The forearm links a robot's roll joint to a wrist that bends in a fork. Datum: bend axis z, from the arm's middle plane; x toward the elbow.

- Root at x = 261: 90 mm flange with a 50 × 3 mm spigot. Eight M3 lean outward by 12° from radius 40.4 mm; the first is 22.5° from y, and a straight driver must reach them. 3 mm pin at y = −41 mm.
- Bend gear: flange 72 mm, body 58 mm, seat at z = 34, eight M3 on a 66 mm circle from 22.5°.
- Idle pivot: 38 mm pilot, seat at z = −31, four M3 on a 45 mm circle.
- Wrist body: 48 mm wide, 38 mm radius, with a 56 mm motor and gear 34.5 to 80 mm ahead of the axis, flattened to 49 mm along z as far as 39 mm; swings ±120°; 4 mm stop pin at radius 30 mm.
- Bend motor: 56 mm across, at x = 87, z from 41 to −18, movable ±1.5 mm; its plate takes four M3 at x = 87 ± 26, y = ±24 mm.
- Loom enters at the root; six plugs are reached from the pivot side.
- Belt cover on the cheek at z = 41: M3 at (70, ±33.5) and (119.5, ±32.5), and three on the gear's 66 mm circle at 135, 180 and 225°.
- Cable cover on the cheek at z = −37: M3 at (−30.5, 0), (40, ±30.5) and (132, ±24). Plug saddle under it: M3 at (122, ±20).
- Zero marks: a pointer on the root flange, with two M2.5 at y = 41, z = ±4 mm; a 3 mm pin through the pivot's cheek into the wrist body at (−28.2, −10.3).
- 6 kg at 90 mm beyond the axis; roll torque 60 N m.
- 200 a year.

The shape must be hollow for loom and motor and open at the front for the wrist. I sand-cast it in A356 round two cores: one for the room, one for the fork's gap.

The neck is 72 mm across with 5 mm walls. The 6 kg load puts 21 N m on the root, about 1.3 MPa in that tube, so strength does not set the wall. Inside the fork, bosses stand at ±25.5 mm and leave the wrist body 1.5 mm each side, and the flats of its motor 1 mm. The throat lies 50 mm from the bend axis and curves back to let the wrist's motor swing.

Both cheeks are milled flat. One takes the gear's seat and a slot for the motor, 3 mm longer than wide so that the motor can slide. The other takes the pivot and a 60 × 32 mm window for the plugs.

Behind the 6 mm root flange, eight sloped seats are milled for the leaning screws, so that a straight driver passes the fork. Fits are masked before painting.

CAD program (CadQuery, mm):

```python
"""Forearm."""

import math
import cadquery as cq

FOREARM = 420
ROLL_AHEAD = 124  # seat of the roll joint's gear, from the elbow
DRAFT = 1.5
LEAD_IN = 0.5
PLAY = 0.03
PITCH = {3: 0.5}
CLEAR = {2.5: 2.9, 3: 3.4}
BEND_ZERO = (3, 160)  # pin hole through the far cheek into the wrist body
POINTER_SCREWS, POINTER_SUNK = [(41, 4), (41, -4)], 3  # on the forearm's root flange
ROOT_SEAT_R, ROOT_SEAT_LEAN, ROOT_SEAT_INNER, ROOT_SEAT_CUTTER = 41.5, 12, 38.3, 40  # the root flange's screws lean out, so that a straight driver passes the fork
SADDLE_SCREWS = [(122, 20), (122, -20)]  # on the far cheek
MOTOR_OD, MOTOR_AT = 56, 87
GEAR_OD, GEAR_FLANGE, GEAR_PCD = 58, 72, 66
FORE_ROWS = [(0, 40, -45, 55, 22, 4), (60, 40, -45, 55, 22, 5), (122, 38.5, -45, 55, 23, 8), (152, 37.5, -40, 46, 31, 24), (188, 36.5, -36.5, 37, 34, 34), (257, 36, -36, 36, 35, 35)]

# the fork
WALL = 5
NEAR, FAR = 41, -37
NEAR_END, FAR_END = 125, 155
GAP, BOSS, BOSS_GAP = 30, 74, 25.5
THROAT, THROAT_R = 50, 109
GEAR_SEAT, PIVOT_SEAT = 34, -31
NEAR_WALL, FAR_WALL = 34, -31
FLANGE, FLANGE_THICK, FLANGE_PCD = 90, 6, 82
SEAT, RUN_OUT = 75, (2.6, 70)
PILOT = 50
STOP_R = 30
DOWEL = 3
WINDOW = (120, 60, 32)
SLIDE = 1.5
FORK_ROOT = FOREARM - ROLL_AHEAD - 35
NEAR_RIM_SCREWS, NEAR_SCREWS = (135, 180, 225), [(70, 33.5), (70, -33.5), (119.5, 32.5), (119.5, -32.5)]
PLATE_SCREWS = [(MOTOR_AT + x, y) for x in (26, -26) for y in (24, -24)]
FAR_SCREWS = [(-30.5, 0), (40, 30.5), (40, -30.5), (132, 24), (132, -24)]
PIVOT_FLANGE, PIVOT_PILOT, PIVOT_PCD = 52, 38, 45
HERE = [(0, 0)]


def polar(d, angles):
    return [(d / 2 * math.cos(math.radians(a)), d / 2 * math.sin(math.radians(a))) for a in angles]


def circle_of(d, count, phase=0):
    return polar(d, [phase + 360 * k / count for k in range(count)])


def top_at(z, x=0, y=0):
    return cq.Plane((x, y, z), (1, 0, 0), (0, 0, 1))


def under_at(z, x=0, y=0):
    return cq.Plane((x, y, z), (1, 0, 0), (0, 0, -1))


def root_at(behind=0):
    """The root's face, or a plane so far behind it."""
    return cq.Plane((FORK_ROOT - behind, 0, 0), (0, 1, 0), (1, 0, 0))


def turned(section):
    """Revolves a section, given by diameters and heights, about z."""
    return cq.Workplane("XZ").polyline([(d / 2, z) for d, z in section]).close().revolve(360, (0, 0), (0, 1)).val()


def block(x0, x1, y0, y1, z0, z1):
    return cq.Workplane("XY", origin=(x0, y0, z0)).box(x1 - x0, y1 - y0, z1 - z0, centered=False)


def core_print(plane, d, long):
    """A tapered print that stands on the plane."""
    return cq.Solid.makeCone(d / 2, d / 2 - long * math.tan(math.radians(3)), long).moved(plane.location)


def pocket(d, depth):
    return turned([(0, 0), (d, 0), (d, -depth), (0, -depth)])


def seat(d, depth):
    """A fit, with a lead-in."""
    return turned([(0, 0), (d + 2 * LEAD_IN, 0), (d, -LEAD_IN), (d, -depth), (0, -depth)])


def drill(d, depth):
    floor = -depth - 0.5
    return turned([(0, 0), (d, 0), (d, floor), (0, floor - d / 2 * math.tan(math.radians(20)))])


def stepped(size, depth, d, more):
    """A hole that is finished to its depth; its drill, d across, goes deeper."""
    floor = -depth - more
    return turned([(0, 0), (size, 0), (size, -depth), (d, -depth), (d, floor), (0, floor - d / 2 * math.tan(math.radians(20)))])


def ream(size, depth):
    return stepped(size, depth, round(size - 0.2, 1), 1.5)


def tap(m, thick):
    """A hole that is tapped right through."""
    return stepped(m, thick + 2.5 * PITCH[m], m - PITCH[m], 3 * PITCH[m])


def place(tool, face, points=HERE):
    """The tool at points of a face."""
    return [tool.moved(face.location * cq.Location((x, y, 0))) for x, y in points]


def corner(half, top, r):
    """Start, middle and end of a rounded corner; the side below it leans in from the parting by the draft."""
    a, way = math.radians(DRAFT), math.copysign(1, top)
    z = top - way * r
    y = half - abs(z) * math.tan(a) - r / math.cos(a)
    return [(y + r * math.cos(t), z + way * r * math.sin(t)) for t in (a, math.pi / 4, math.pi / 2)]


def section(x, half, z0, z1, r0, r1):
    """A link's outline across x: a rounded box whose sides lean in from the parting by the draft."""
    high, low = corner(half, z1, r1), corner(half, z0, r0)
    high_left, low_left = [[(-y, z) for y, z in arc] for arc in (high, low)]
    return (
        cq.Workplane("YZ", origin=(x, 0, 0))
        .moveTo(half, 0)
        .lineTo(*high[0])
        .threePointArc(high[1], high[2])
        .lineTo(*high_left[2])
        .threePointArc(high_left[1], high_left[0])
        .lineTo(-half, 0)
        .lineTo(*low_left[0])
        .threePointArc(low_left[1], low_left[2])
        .lineTo(*low[2])
        .threePointArc(low[1], low[0])
        .close()
        .val()
    )


def eased(rows, count=20):
    """Rows at even steps, on curves that pass through the given ones without overshoot and run out level."""
    rates = [[(v - u) / (b[0] - a[0]) for u, v in zip(a, b)] for a, b in zip(rows, rows[1:])]
    level = [1] + [0] * (len(rows[0]) - 1)
    slopes = [level, *([2 * p * q / (p + q) if p * q > 0 else 0 for p, q in zip(a, b)] for a, b in zip(rates, rates[1:])), level]
    for i in range(count + 1):
        x = rows[0][0] + (rows[-1][0] - rows[0][0]) * i / count
        k = max(k for k in range(len(rows) - 1) if rows[k][0] <= x)
        h = rows[k + 1][0] - rows[k][0]
        t = (x - rows[k][0]) / h
        yield [(1 + 2 * t) * (1 - t) ** 2 * a + t * (1 - t) ** 2 * h * p + t * t * (3 - 2 * t) * b + t * t * (t - 1) * h * q
               for a, b, p, q in zip(rows[k], rows[k + 1], slopes[k], slopes[k + 1])]


def limb(rows, wall=0):
    """A lofted link, or with a wall the room in it. Its first section closes in a half round."""
    rows = [(x, half - wall, z0 + wall, z1 - wall, max(r0 - wall, 2.5), max(r1 - wall, 2.5)) for x, half, z0, z1, r0, r1 in rows]
    x, half, z0, z1, r0, r1 = rows[0]
    high, low = corner(half, z1, r1), corner(half, z0, r0)
    end = (
        cq.Workplane("YZ", origin=(x, 0, 0))
        .moveTo(0, z0)
        .lineTo(*low[2])
        .threePointArc(low[1], low[0])
        .lineTo(half, 0)
        .lineTo(*high[0])
        .threePointArc(high[1], high[2])
        .lineTo(0, z1)
        .close()
        .revolve(180, (0, 0), (0, 1))
    )
    body = cq.Solid.makeLoft([section(*row) for row in eased(rows)])
    return cq.Workplane(obj=body).union(end)


def drafted_disc(x, d, thick):
    """A raw flange whose axis lies in the parting: thick at its tips, and thicker by the draft in the middle."""
    more = d / 2 * math.tan(math.radians(1.1))
    return (
        cq.Workplane("XZ", origin=(x, 0, 0))
        .polyline([(thick / 2 + more, 0), (thick / 2, -d / 2), (-thick / 2, -d / 2), (-thick / 2 - more, 0), (-thick / 2, d / 2), (thick / 2, d / 2)])
        .close()
        .extrude(d, both=True)
        .intersect(cq.Workplane("YZ", origin=(x, 0, 0)).cylinder(4 * thick, d / 2 - 0.01))
    )


def run_out(plane, d, high, top):
    """A cast slope of 45 degrees behind a flange, which is d across at the height high and ends top across.
    The facing of the flange's back runs out in it, and leaves no square edge."""
    end = high + (d - top) / 2
    return turned([(0.01, -end - top / 40), (top, -end), (d + 2 * high, 0), (0, 0), (0, -end - top / 40)]).moved(plane.location)


def throat(behind, high, draft=0):
    """All that lies ahead of the fork's curved throat, or of a line so far behind it."""
    x, wide = THROAT + behind, THROAT_R + high * math.tan(math.radians(draft))
    web = turned([(0, -high), (2 * wide, -high), (2 * THROAT_R, 0), (2 * wide, high), (0, high)])
    return block(-62, x + 18, -60, 60, -high, high).cut(web.moved(cq.Location((x + THROAT_R, 0, 0))))


def fore_outside():
    part = limb(FORE_ROWS)
    for z, way, end in ((NEAR + 1.5, 1, NEAR_END), (FAR - 1.5, -1, FAR_END)):
        part = part.cut(
            cq.Workplane("XZ")
            .polyline([(-50, z), (end - 2, z), (end - 1, z + way * 20), (-50, z + way * 20)])
            .close()
            .extrude(50, both=True)
        )
    return (
        part
        .union(drafted_disc(FORK_ROOT - FLANGE_THICK / 2, FLANGE, FLANGE_THICK + 3))
        .union(run_out(root_at(FLANGE_THICK), SEAT, *RUN_OUT))
    )


def fore_room():
    x, long, wide = WINDOW
    less = 26 * math.tan(math.radians(3))
    window = (
        cq.Workplane(under_at(FAR_WALL + 2, x))
        .placeSketch(
            cq.Sketch().rect(long, wide).vertices().fillet(8),
            cq.Sketch().rect(long - 2 * less, wide - 2 * less).vertices().fillet(8 - less).moved(cq.Location((0, 0, 26))),
        )
        .loft()
    )
    return (
        limb(FORE_ROWS, WALL)
        .cut(throat(WALL, 70))
        .cut(block(0, NEAR_END + 6, -50, 50, NEAR_WALL, 70))
        .cut(block(0, FAR_END + 6, -50, 50, -70, FAR_WALL))
        .cut(block(FORK_ROOT - 9, FORK_ROOT, -50, 50, -50, 50))
        .union(cq.Workplane(root_at(12)).circle((PILOT - 5) / 2).extrude(12 + 28))
        .union(core_print(top_at(NEAR_WALL - 2, MOTOR_AT), MOTOR_OD - 2, 28))
        .union(window)
    )


def fore_gap():
    boss = cq.Workplane(top_at(BOSS_GAP)).circle(BOSS / 2).extrude(GAP - BOSS_GAP)
    return (
        throat(0, GAP, DRAFT)
        .cut(boss)
        .cut(boss.mirror("XY"))
        .union(core_print(top_at(BOSS_GAP - 1), GEAR_OD - 4, 36))
        .union(core_print(under_at(1 - BOSS_GAP), PIVOT_PILOT - 4, 32))
    )


def belt_side():
    near, gear = top_at(NEAR), top_at(GEAR_SEAT)
    motor = MOTOR_OD + 1.5
    return [
        block(-60, NEAR_END, -60, 60, NEAR, NEAR + 16).val(),
        *place(seat(GEAR_FLANGE, NEAR - GEAR_SEAT), near),
        *place(pocket(GEAR_OD + 0.6, 9.5), gear),
        cq.Workplane(top_at(NEAR_WALL, MOTOR_AT)).slot2D(motor + 2 * SLIDE, motor).extrude(NEAR - NEAR_WALL).val(),
        *place(tap(3, 8.5), gear, circle_of(GEAR_PCD, 8, 22.5) + polar(GEAR_PCD, NEAR_RIM_SCREWS)),
        *place(tap(3, 7), near, NEAR_SCREWS + PLATE_SCREWS),
    ]


def cable_side():
    far, recess = under_at(FAR), under_at(PIVOT_SEAT)
    return [
        block(-60, FAR_END, -60, 60, FAR - 10, FAR).val(),
        *place(pocket(PIVOT_FLANGE + 1, PIVOT_SEAT - FAR), far),
        *place(seat(PIVOT_PILOT, 6.5), recess),
        *place(tap(3, 5.5), recess, circle_of(PIVOT_PCD, 4, 45)),
        *place(tap(3, 7), far, FAR_SCREWS + SADDLE_SCREWS),
        *place(ream(4 + PLAY, 12), far, [(STOP_R, 0)]),
        *place(ream(BEND_ZERO[0], 12), far, polar(2 * STOP_R, [BEND_ZERO[1]])),
    ]


def root_side():
    face, back = root_at(), -FLANGE_THICK
    return [
        *place(pocket(FLANGE + 10, 6), root_at(-6)),
        *place(seat(PILOT, 10), face),
        *place(turned([(SEAT, back), (FLANGE + 2, back), (FLANGE + 2, back - 4), (SEAT, back - 4)]), face),
        *place(pocket(5, POINTER_SUNK), face, POINTER_SCREWS),
        *place(drill(CLEAR[2.5], FLANGE_THICK - POINTER_SUNK), root_at(POINTER_SUNK), POINTER_SCREWS),
        *place(ream(DOWEL, FLANGE_THICK + 0.5), face, [(-FLANGE_PCD / 2, 0)]),
    ]


def root_screws():
    """Leaning screw holes, and their seats: the way of a disc cutter behind the flange."""
    root = cq.Plane((FORK_ROOT, 0, 0), (0, -1, 0), (-1, 0, 0)).location  # the root's face as the roll joint sees it: z runs toward the wrist
    slope = math.tan(math.radians(ROOT_SEAT_LEAN))
    run = FLANGE / 2 + 1 - ROOT_SEAT_INNER
    disc = cq.Face.makeFromWires(cq.Wire.makeCircle(ROOT_SEAT_CUTTER / 2, cq.Vector(0, 0, 0), cq.Vector(0, 0, 1)))
    ramp = cq.Solid.extrudeLinear(disc, cq.Vector(run, 0, -run * slope))
    hole = drill(CLEAR[3], FLANGE_THICK)
    ramp_at = cq.Location((ROOT_SEAT_INNER + ROOT_SEAT_CUTTER / 2, 0, FLANGE_THICK))
    hole_at = (
        cq.Location((ROOT_SEAT_R, 0, FLANGE_THICK - (ROOT_SEAT_R - ROOT_SEAT_INNER) * slope))
        * cq.Location((0, 0, 0), (0, 1, 0), ROOT_SEAT_LEAN)
        * cq.Location((0, 0, 0), (1, 0, 0), 180)
        * cq.Location((0, 0, FLANGE_THICK))
    )
    turns = [root * cq.Location((0, 0, 0), (0, 0, 1), 22.5 + 45 * k) for k in range(8)]
    return [ramp.moved(turn * ramp_at) for turn in turns] + [hole.moved(turn * hole_at) for turn in turns]


cuts = cq.Workplane("XY").newObject(belt_side() + cable_side() + root_side() + root_screws())

result = fore_outside().cut(fore_room()).cut(fore_gap()).cut(cuts, clean=False)
```
